Design the long member of a vacuum gripper's frame. Two of them run side by side, 380 mm apart, under the foot of a lifting ram.

Measure from the member's middle. Five cross ties butt against its inner face at -695, -185, 185, 415 and 695. Each tie's end is 40 wide and 80 high and has two M8 threads, 20 and 60 below the top. The ram's foot plate lies on top, with M8 holes at -150, -50, 50 and 150. A hanger plate sits on top at each end, held at 670 and 720 either side of the middle. A valve block hangs under one of the members, on M8 at -735 and -625.

Each hanger pulls down with up to 600 N. The whole frame rides on the ram, so keep it light. Sixty a year.

Everything on the top and bottom wants M8 threads at scattered places, so a stock 40 x 80 slotted profile suits: sliding nuts go where they are needed and nothing is tapped. It is sawn to 1,550, which leaves 55 mm beyond the last hanger screw.

From the tie at 185, a hanger at 695 bends the arm with 600 N x 510 mm = 306 N m. That is about 14 MPa in the drilled section, so the light profile is ample.

The ties are held by ten M8 screws through the arm from its outer side. A head seated in the slot's mouth would bear on thin lips. The slot is 12.2 deep, so the counterbores go 13 deep and the heads bear on the solid core. That leaves 27 mm under the head, and an M8 x 45 screw reaches 18 mm into the tie.

The part in FreeCAD (millimetres):

```python
"""Gripper arm, along z from its middle, with its outer side toward +x.

The brief's places count toward -z: the tie at 415 sits at z = -415.
"""

import math

import FreeCAD as App
import Part
from FreeCAD import Vector

LEFT = Vector(-1, 0, 0)


def grid(xs, ys, zs):
    """Every point with one of these x, y and z; a single number stands for itself."""
    xs, ys, zs = (v if hasattr(v, "__iter__") else [v] for v in (xs, ys, zs))
    return [Vector(x, y, z) for x in xs for y in ys for z in zs]


def pair(half, middle=0):
    return middle - half, middle + half


def mirrored(half):
    """A symmetrical outline from one half of it."""
    return half + [(-x, *rest) for x, *rest in half[::-1]]


TAP_DRILL = {4: 3.3, 5: 4.2, 6: 5, 8: 6.8, 10: 8.5, 12: 10.2, 16: 14, 18: 17, 20: 18.5, 9.73: 8.8, 13.16: 11.8}
CLEAR = {4: 4.5, 5: 5.5, 6: 6.6, 8: 9, 10: 11, 12: 13.5, 16: 18}  # ISO 273
SINK = {5: (10, 6), 6: (11, 7), 8: (15, 9), 10: (18, 11), 12: (20, 13)}  # DIN 974 counterbores: diameter, depth
SLOT_LIP, SLOT_DEEP = 4.5, 12.2  # 8 mm T-slot
HALF_SLOT = [(4.1, 0), (4.1, SLOT_LIP), (10, SLOT_LIP), (10, 7), (4.8, SLOT_DEEP)]
PROFILE_W, PROFILE_H, PROFILE_R = 40, 80, 3
PROFILE_CORES = pair(PROFILE_W / 2)
ARM_L = 1550
BAR_Y = 695
TIE_Y = (*pair(BAR_Y), *pair(185), 415)
CORE_SCREWS, CORE_SINK = grid(PROFILE_W / 2, PROFILE_CORES, [-y for y in TIE_Y]), 13  # the ties' screws bear on the arm's core, under the slot


def drill(shape, points, way, d, depth):
    return shape.cut([Part.makeCylinder(d / 2, depth, p, way) for p in points])


def counterbore(shape, points, way, d, depth, sink=None):
    shape = drill(shape, points, way, CLEAR[d], depth)
    return drill(shape, points, way, SINK[d][0], sink or SINK[d][1])


def outline(corners):
    """A polygon; a corner (x, y, r) is rounded."""
    spots = []  # each corner's point, or the start, middle and end of its arc
    for i, (x, y, *radius) in enumerate(corners):
        corner = Vector(x, y, 0)
        if not radius:
            spots.append([corner])
            continue
        r = radius[0]
        before = Vector(*corners[i - 1][:2], 0) - corner
        after = Vector(*corners[(i + 1) % len(corners)][:2], 0) - corner
        before.normalize()
        after.normalize()
        inward = before + after
        inward.normalize()
        half_angle = before.getAngle(after) / 2
        setback = r / math.tan(half_angle)
        spots.append([corner + before * setback,
                      corner + inward * (r / math.sin(half_angle) - r),
                      corner + after * setback])
    edges = []
    for i, spot in enumerate(spots):
        edges.append(Part.LineSegment(spots[i - 1][-1], spot[0]).toShape())
        if len(spot) == 3:
            edges.append(Part.Arc(*spot).toShape())
    return Part.Face(Part.Wire(edges))


def prism(corners, length, z=0, voids=()):
    solid = outline(corners).extrude(Vector(0, 0, length))
    for void in voids:
        solid = solid.cut(outline(void).extrude(Vector(0, 0, length)))
    return solid.translated(Vector(0, 0, z))


def grooved(w, h, r, on_ends, on_sides, half_groove=HALF_SLOT):
    """The outline of a w x h extrusion with grooves at these places in its four faces."""
    groove = [(-u, v) for u, v in half_groove] + half_groove[::-1]
    half = [(-w / 2, -h / 2, r), *[(s + u, v - h / 2) for s in on_ends for u, v in groove],
            (w / 2, -h / 2, r), *[(w / 2 - v, s + u) for s in on_sides for u, v in groove]]
    return half + [(-x, -y, *rest) for x, y, *rest in half]


def extrusion(section, length, z=0):
    """An aluminium profile; section is (outline, voids, screw ports, the ports' thread)."""
    corners, voids, ports, thread = section
    solid = prism(corners, length, z, voids)
    return drill(solid, [Vector(x, y, z) for x, y in ports], Vector(0, 0, 1), TAP_DRILL[thread], length)


PROFILE = (grooved(PROFILE_W, PROFILE_H, PROFILE_R, [0], PROFILE_CORES),
           [mirrored([(5, -12, 1), (12.5, -6.5, 1), (17, -6.5, 1), (17, 6.5, 1), (12.5, 6.5, 1), (5, 12, 1)])],
           [(0, y) for y in PROFILE_CORES], 8)

arm = extrusion(PROFILE, ARM_L, -ARM_L / 2)
arm = counterbore(arm, CORE_SCREWS, LEFT, 8, PROFILE_W, CORE_SINK)

result = arm.removeSplitter()
Part.show(result)
```
